A folding two-blade drone propeller needs its lower hub, 1,800 a year. Datum is the top of the motor's bell, on the shaft's axis.

The shaft's head, 2 mm proud and 11 mm across, should centre the hub. Beyond 19 mm radius the bell is 2 mm lower. M4 threads in the bell lie 10 mm either side, across the blades' line. Their screws also hold a 3 mm plate on top.

Each blade pivots 23 mm from the axis. Its root, 6 mm thick with a 13 mm radius, lies between two 0.5 mm washers under a 0.7 mm wave spring. Its bolt has a 6 mm shoulder, 14 mm long, and 6 mm of M5 thread. The shoulder's end stops it, its head just clear of the plate.

A blade pulls outward with 2 kN at full speed; peak torque is 3 N m. Blades fold 105° either way, in spray.

Two blades pulling 2 kN apart must not load a bolt's thread. So the bolt's shoulder is seated in both the top plate and this hub, which has a 6 mm seat, 3.2 mm deep, above the M5 thread. The hub takes about half the pull: 1,050 N on 6 x 3.2 mm is 55 MPa, well within 6061-T6.

I mill it from bar, with both seats and threads cut in one set-up, because unequal pivots would unbalance the propeller.

The foot is 8 mm thick, 66 mm long and 20 mm wide. A short cross arm carries two 9 mm posts for the M4 screws. The posts rise 7.7 mm, which is the root, two washers and the spring's gap. The screws can therefore be tightened fully without pinching the blades. With the blades straight, the posts stand more than 7 mm clear of the roots.

An 11.1 mm recess underneath, 2.5 mm deep, fits over the shaft's head. Two 8 mm windows save weight.

The part in CadQuery (millimetres):

```python
"""Propeller hub."""

import cadquery as cq

SIDES = (1, -1)
CLEAR_M4 = 4.5
WAVE_GAP = 0.7
SHAFT_HEAD_D = 11
SHAFT_HEAD_H = 2
HUB_L = 66
HUB_W = 20
HUB_FOOT = 8
HUB_SCREW_Y = 10
POST_L, POST_W, POST_D = 30, 12, 9
HUB_WINDOWS, HUB_WINDOW_D = [(11 * s, 0) for s in SIDES], 8
BLADE_PIVOT = 23
BLADE_ROOT_T = 6
BLADE_BOLT_D = 6
BOLT_SEAT = 3.2
BOLT_THREAD = 5
THRUST_T = 0.5
BLADE_Z = HUB_FOOT + THRUST_T + BLADE_ROOT_T / 2
WAVE_Z = BLADE_Z + BLADE_ROOT_T / 2 + THRUST_T
HUB_H = WAVE_Z + WAVE_GAP


def level(z):
    return cq.Workplane("XY", origin=(0, 0, z))


def hub_foot():
    cross = cq.Workplane("XY").slot2D(POST_L, POST_W, 90).extrude(HUB_FOOT)
    return (
        cq.Workplane("XY")
        .slot2D(HUB_L, HUB_W)
        .extrude(HUB_FOOT)
        .union(cross)
        .edges("|Z")
        .filter(lambda e: abs(abs(e.Center().y) - HUB_W / 2) < 0.01 and abs(e.Center().x) < POST_W)
        .fillet(5.5)
    )


posts, pivots = [(0, s * HUB_SCREW_Y) for s in SIDES], [(s * BLADE_PIVOT, 0) for s in SIDES]
result = (
    hub_foot()
    .copyWorkplane(level(HUB_FOOT))
    .pushPoints(posts)
    .circle(POST_D / 2)
    .extrude(HUB_H - HUB_FOOT)
    .copyWorkplane(level(0))
    .circle((SHAFT_HEAD_D + 0.1) / 2)
    .cutBlind(SHAFT_HEAD_H + 0.5)
    .copyWorkplane(level(HUB_H))
    .pushPoints(posts)
    .hole(CLEAR_M4)
    .copyWorkplane(level(HUB_FOOT))
    .pushPoints(HUB_WINDOWS)
    .hole(HUB_WINDOW_D)
    .copyWorkplane(level(HUB_FOOT))
    .pushPoints(pivots)
    .cboreHole(BOLT_THREAD, BLADE_BOLT_D, BOLT_SEAT)
)
```
